Dust and spray must stay out of a control box that hangs in an unheated hall. The box is a sheet-metal tray whose open rim measures 164 x 264 mm outside, with a bare edge 1.5 mm thick. Its lid is a shallow tray, 168.2 x 268.2 mm inside, made of equally thin sheet that bends easily; its folds have an inner radius of 1.5 mm. Side screws hold the lid so that its inner face stands 4 mm from the rim's edge. Design the seal for that gap. It stays with the lid whenever the box is opened. 400 a year.

A thin, limp lid can't press hard on a seal, so I choose soft closed-cell foam. Cut on a steel-rule die in one piece, it has no joints at the corners.

The foam is 6 mm thick and is pressed to 4 mm, a third of its height. That leaves something in hand where the lid bows or the rim is uneven.

Outside it measures 167.8 x 267.8 mm, 0.2 mm clear of the lid's walls all round, so the lid itself guides it into place and its adhesive back holds it there. The outer 1.3 mm of that back rides up on the lid's folds, by 0.75 mm at the very edge. Soft foam gives that much, and the rim lands 0.6 mm inside the folds, where the lid is flat. The frame is 8 mm wide. The rim's edge lands 1.9 mm in from the outside and leaves 4.6 mm of foam on the inner side, so it can't slip off if the lid sits a little to one side. The corners have 2 mm radii.

CAD program (build123d, mm):

```python
"""Lid seal."""

from build123d import *

box_w = 164
box_h = 264
lid_seal_t = 6
lid_seal_w = 8
lid_seal_r = 2
lid_seal_over = 1.9
lid_seal_outer = (box_w + 2 * lid_seal_over, box_h + 2 * lid_seal_over, lid_seal_r)
lid_seal_inner = (lid_seal_outer[0] - 2 * lid_seal_w, lid_seal_outer[1] - 2 * lid_seal_w, lid_seal_r)

with BuildPart() as part:
    with BuildSketch():
        RectangleRounded(*lid_seal_outer)
        RectangleRounded(*lid_seal_inner, mode=Mode.SUBTRACT)
    extrude(amount=lid_seal_t)

result = part.part
```
